A carriage inside a slotted beam pushes the leg frame of a therapy machine. This part connects the two, and swings with the leg as it bends.

Datum: the pin in the carriage; distances toward the hip, then up.
- Pin: 8 mm, in an 8 × 10 × 6 bush. The carriage's slot is 6.3 wide, and the beam's slot above it 7.4.
- Leg frame: a cross tube, Ø18 × 3, stainless, permanently joined. Its centre is at (104, 60) with the leg straight and at (14, 119) fully bent.
- A cover lies about 18 above the pin. With the leg straight, its slot begins only 24 toward the hip.
- Push or pull along the beam: 770 N peak.
- Exposed to the patient and to disinfectant.
- One per machine, 400 machines a year.

The slots allow a flat plate and little else, so this is 6 mm stainless, laser-cut, with the bush's hole reamed to Ø10.

A straight bar from pin to tube would strike the cover in front of its slot when the leg is straight. I therefore shape it like a hockey stick. A toe runs 63 mm from the pin to a knuckle of 11 mm radius, and in that position lies almost level, about 11 mm high where the cover's slot begins. Beyond the knuckle the shank climbs to the tube. A 6 mm fillet eases the inner corner.

Full bend is the worst case, with the weld about 111 mm above the pin: 770 N × 111 mm is 85 N·m. The shank is 25.4 mm wide there, so 645 mm³ gives 132 MPa against some 205 MPa yield. The end is cut to an Ø18.1 cradle that wraps nearly half the tube, for a long weld. It is polished after welding.

CAD program (build123d, mm):

```python
"""Strut. Its origin is the pin, with x toward the hip and y up, and it is drawn with the leg partly bent.
With the leg straight, the instep of its toe stands a little out of the beam's slot."""

import math
from build123d import *

BOW_FOOT = (283, 136)
STRUT_PIN, STRUT_KNUCKLE, STRUT_EYE, KNUCKLE_R = (200, 49), (259, 70), 9, 11
STRUT_T = 6
STRUT_W = 26
BOW_D = 18


def polar(radius, angle):
    return radius * math.cos(math.radians(angle)), radius * math.sin(math.radians(angle))


def lever(a, radius_a, b, radius_b):
    """Two eyes and the web between their tangents."""
    a, b = Vector(*a), Vector(*b)
    way = math.degrees(math.atan2((b - a).Y, (b - a).X))
    spread = math.degrees(math.acos((radius_a - radius_b) / (b - a).length))
    rim = lambda centre, radius, angle: centre + Vector(*polar(radius, way + angle))
    return Face(Wire([Edge.make_line(rim(a, radius_a, -spread), rim(b, radius_b, -spread)),
                      Edge.make_three_point_arc(*(rim(b, radius_b, k) for k in (-spread, 0, spread))),
                      Edge.make_line(rim(b, radius_b, spread), rim(a, radius_a, spread)),
                      Edge.make_three_point_arc(*(rim(a, radius_a, k) for k in (spread, 180, -spread)))]))


STRUT_WAY = Vector(*BOW_FOOT) - Vector(*STRUT_KNUCKLE)

knuckle, top = (Vector(*p) - Vector(*STRUT_PIN) for p in (STRUT_KNUCKLE, BOW_FOOT))
with BuildPart() as strut:
    with BuildSketch() as outline:
        add(lever((0, 0), STRUT_EYE, knuckle, KNUCKLE_R))
        add(lever(knuckle, KNUCKLE_R, top, STRUT_W / 2))
        fillet(outline.vertices().sort_by_distance(knuckle + (-KNUCKLE_R, KNUCKLE_R))[0], 6)
        with Locations(Pos(top) * Rot(0, 0, math.degrees(math.atan2(STRUT_WAY.Y, STRUT_WAY.X)))):
            Circle(BOW_D / 2 + 0.05, mode=Mode.SUBTRACT)
            with Locations((-2, 0)):
                Rectangle(STRUT_W, 2 * STRUT_W, align=(Align.MIN, Align.CENTER), mode=Mode.SUBTRACT)
        Circle(5, mode=Mode.SUBTRACT)
    extrude(amount=STRUT_T / 2, both=True)

result = strut.part
```
